This wall stands across a cleaning robot, carries its electronics and supports the front of the dirty-water tank. Datum: the chassis plate's top, at the wall's back, on the centre line.

- Chassis threads M6: 20 ahead, at ±64 and ±190.
- Clean tank, plastic, lies flat against the back; M6 inserts at ±160, 240 up. It may stray by 1%.
- Dirty tank: underside 385 up at the back, rising 3° forward; M6 inserts at ±75, 20 ahead; 300 N. It may drip.
- Front cover: about 95 ahead at 156 out, 60 ahead at 206 out.
- Eleven units, up to 57 deep with plugs, two M4 screws each; one board, six M3. Together 76,000 mm².
- Level switch, fixed in the clean tank, 21 hexagon: 203 out, 64 up.
- Lifting actuator: eye 40 ahead, 92 up, on an 8 mm lug welded to the wall's front, pulls down with 500 N; it passes the chassis through a 40 mm hole.
- 300 a year.

With a tank flat against its back, the wall can't take nuts, so each unit screws into the sheet itself. I choose 6 mm S235, which has room for a full diameter of M4 thread. It is laser-cut and folded twice, 452 mm wide. The flanges' six holes and the lowest M4 hole lie only 4 to 8 mm from the bends, where folding would pull them oval, so they are drilled afterwards.

The lower flange takes the four chassis screws and is notched for the actuator. The upper one follows the tank's 3° slope, so drips run back, away from the electronics. It reaches 73 mm ahead of the wall's back, past the deepest unit, and its corners are cut off to stay inside the curved cover. Two round holes in it locate the dirty tank.

The clean tank's screws sit 288 mm from the datum, so 1% moves them by 2.9 mm. Their slots have 8 mm of travel and point at the datum.

The same 1% moves the level switch by 2.1 mm. A 26 mm hole would leave only 0.9 mm round the hexagon's corners, so the hole is 30 mm, which leaves 2.9 mm.

The actuator's pull, 37 mm from the wall's middle, bends it with 18.5 N m. If only 100 mm of width carried that, the stress would be 31 MPa.

The part in build123d (millimetres):

```python
"""Bulkhead. The two holes in its top flange locate the recovery tank.

The brief's datum lies at (0, -165, 266) here; the front is -y, and up is +z.
"""

import math
from build123d import *

SIDES = (1, -1)
CLEAR = {3: 3.4, 4: 4.5, 5: 5.5, 6: 6.6, 8: 9}  # ISO 273 medium
PLATE_Z = 256
PLATE_T = 10
WALL_T = 6
PLATE_TOP = PLATE_Z + PLATE_T
LINK_REACH = 150
DECK_PIVOT_Y = -55
TOWER_Y = DECK_PIVOT_Y - LINK_REACH
ACTUATOR_WAY_D = 40
TANK_Z = 630
BULKHEAD_Y = -165
BULKHEAD_HALF = 226
BULKHEAD_FLANGE = 42
EAVES = [(170, -238), (BULKHEAD_HALF, -195)]  # the bulkhead's top flange reaches out past the tank, over the electrics, and sheds drips rearward
RECOVERY_ENDS = (-212, 237)
FALL = 3
SOLUTION_SCREWS, BULKHEAD_SCREWS, FLANGE_SCREW_Y = [(160, 506), (-160, 506)], (-190, -64, 64, 190), -185
RECOVERY_SCREWS, LEVEL_AT = [(75, FLANGE_SCREW_Y), (-75, FLANGE_SCREW_Y), (158, 208), (-158, 208)], [(203, 330), (-30, 843)]
TANK_SLOT = (8, 8.5)
MODULES = {
    "Traction drive": ([(-120, 345)], (140, 100, 38)),
    "Motor drive": ([(x, 455) for x in (-185, -125, -65, -5)], (54, 70, 28)),
    "Computer": ([(0, 560)], (170, 76, 52)),
    "Safety controller": ([(138, 560)], (84, 76, 46)),
    "Converter": ([(-200, 560)], (40, 76, 26)),
    "Drive fuse block": ([(-132, 560)], (80, 76, 34)),
    "Contactor": ([(88, 335)], (56, 60, 52)),
    "Fuse block": ([(156, 335)], (64, 70, 34)),
}
EAR = 7
BOARD_AT = (125, 450)
BOARD_HOLES = [(x, y) for x in (-60, 0, 60) for y in (-37, 37)]
BOARD_POSTS = [(BOARD_AT[0] + x, BOARD_AT[1] + y) for x, y in BOARD_HOLES]
FLOOR = Pos(0, RECOVERY_ENDS[1], TANK_Z) * Rot(-FALL, 0, 0) * Pos(0, -RECOVERY_ENDS[1], -TANK_Z)  # tilts the recovery tank's floor, and all that is fixed to it


def cos(degrees):
    return math.cos(math.radians(degrees))


def tan(degrees):
    return math.tan(math.radians(degrees))


def both_sides(half):
    """A symmetric outline from its +x half."""
    return [*half, *[(-x, y) for x, y in reversed(half) if x]]


def inset(points, w, closed=True):
    """A line of corners moved by w to its left, with mitred corners."""
    lefts = [Vector(a[1] - b[1], b[0] - a[0]).normalized() for a, b in zip(points, [*points[1:], points[0]])]
    pairs = list(zip([lefts[-1], *lefts], lefts)) if closed else list(zip([lefts[0], *lefts[:-1]], [*lefts[:-1], lefts[-2]]))
    return [tuple(Vector(p) + (a + b) * (w / (1 + a.dot(b))))[:2] for p, (a, b) in zip(points, pairs)]


def outline(points, r=0):
    """A flat face through corners, rounded by one radius or by one for each corner."""
    with BuildSketch() as face:
        turns_left = sum(a[0] * b[1] - a[1] * b[0] for a, b in zip(points, [*points[1:], points[0]])) > 0
        Polygon(*(points if turns_left else points[::-1]), align=None)
        for point, radius in zip(points, r if isinstance(r, (list, tuple)) else [r] * len(points)):
            if radius > 0:
                fillet(face.vertices().sort_by_distance(point)[0], radius)
    return face.sketch


def rounded(width, height, r):
    with BuildSketch() as face:
        RectangleRounded(width, height, r)
    return face.sketch


def prism(plane, face, start, end):
    return Solid.extrude((plane.offset(start) * face).faces()[0], plane.z_dir * (end - start))


def bore(place, d, start, end):
    return place * Solid.make_cylinder(d / 2, end - start, Plane.XY.offset(start))


def floor_z(y, under=0):
    """The height of the recovery tank's underside, or of a face so far under it."""
    return TANK_Z + (RECOVERY_ENDS[1] - y) * tan(FALL) - under / cos(FALL)


def folded(corners, t, r):
    """The section of a sheet that lies t to the left of a line of corners, bent to the inside radius r."""
    lefts = [(b[0] - a[0]) * (c[1] - b[1]) > (b[1] - a[1]) * (c[0] - b[0]) for a, b, c in zip(corners, corners[1:], corners[2:])]
    near, far = [0, *(r + t * left for left in lefts), 0], [0, *(r + t * (not left) for left in lefts), 0]
    return outline([*corners, *inset(corners, t, closed=False)[::-1]], near + far[::-1])


def tank_slots(screws, datum):
    """A moulding shrinks and grows about a point, so each slot points at it."""
    with BuildSketch() as slots:
        with Locations(*[Location((x, y), math.degrees(math.atan2(y - datum[1], x - datum[0]))) for x, y in screws]):
            SlotCenterToCenter(*TANK_SLOT)
    return slots.faces()


def ear_holes(modules):
    return [(x, y + side * (size[1] / 2 + EAR)) for middles, size in modules.values() for x, y in middles for side in SIDES]


ROOF_Z = TANK_Z - WALL_T
PANEL_FACE = Plane((0, BULKHEAD_Y - WALL_T, 0), x_dir=(1, 0, 0), z_dir=(0, -1, 0)).location

toe, eaves, notch = BULKHEAD_Y - BULKHEAD_FLANGE, EAVES[0][1] - 1, TOWER_Y + ACTUATOR_WAY_D / 2
section = folded([(toe, PLATE_TOP), (BULKHEAD_Y, PLATE_TOP), (BULKHEAD_Y, floor_z(BULKHEAD_Y)), (eaves, floor_z(eaves))], WALL_T, WALL_T)
holes = [*((p, 4) for p in ear_holes(MODULES)), *((p, 3) for p in BOARD_POSTS), (LEVEL_AT[0], 30)]  # the level switch strays with its tank
with BuildPart() as bulkhead:
    add(prism(Plane.YZ, section, -BULKHEAD_HALF, BULKHEAD_HALF))
    foot = prism(Plane.XY, outline(both_sides([(BULKHEAD_HALF, toe), (BULKHEAD_HALF, 0)]), [20, 0, 0, 20]), PLATE_Z, TANK_Z)
    add(foot + FLOOR * prism(Plane.XY, outline(both_sides([*EAVES, (BULKHEAD_HALF, 0)]), [20, 20, 0, 0, 20, 20]), TANK_Z - 40, TANK_Z + 1), mode=Mode.INTERSECT)
    add(prism(Plane.XY, Pos(0, notch - 30) * rounded(ACTUATOR_WAY_D, 60, 8), PLATE_Z, PLATE_TOP + 20), mode=Mode.SUBTRACT)
    add([bore(PANEL_FACE * Pos(*p), d, -WALL_T, 0) for p, d in holes], mode=Mode.SUBTRACT)
    add([prism(Plane(PANEL_FACE), slot, -WALL_T, 0) for slot in tank_slots(SOLUTION_SCREWS, (0, PLATE_TOP))], mode=Mode.SUBTRACT)
    add([bore(Pos(x, FLANGE_SCREW_Y, PLATE_TOP), CLEAR[6], 0, WALL_T) for x in BULKHEAD_SCREWS], mode=Mode.SUBTRACT)
    add([bore(FLOOR * Pos(*p, ROOF_Z), TANK_SLOT[1], 0, WALL_T) for p in RECOVERY_SCREWS[:2]], mode=Mode.SUBTRACT)

result = bulkhead.part
```
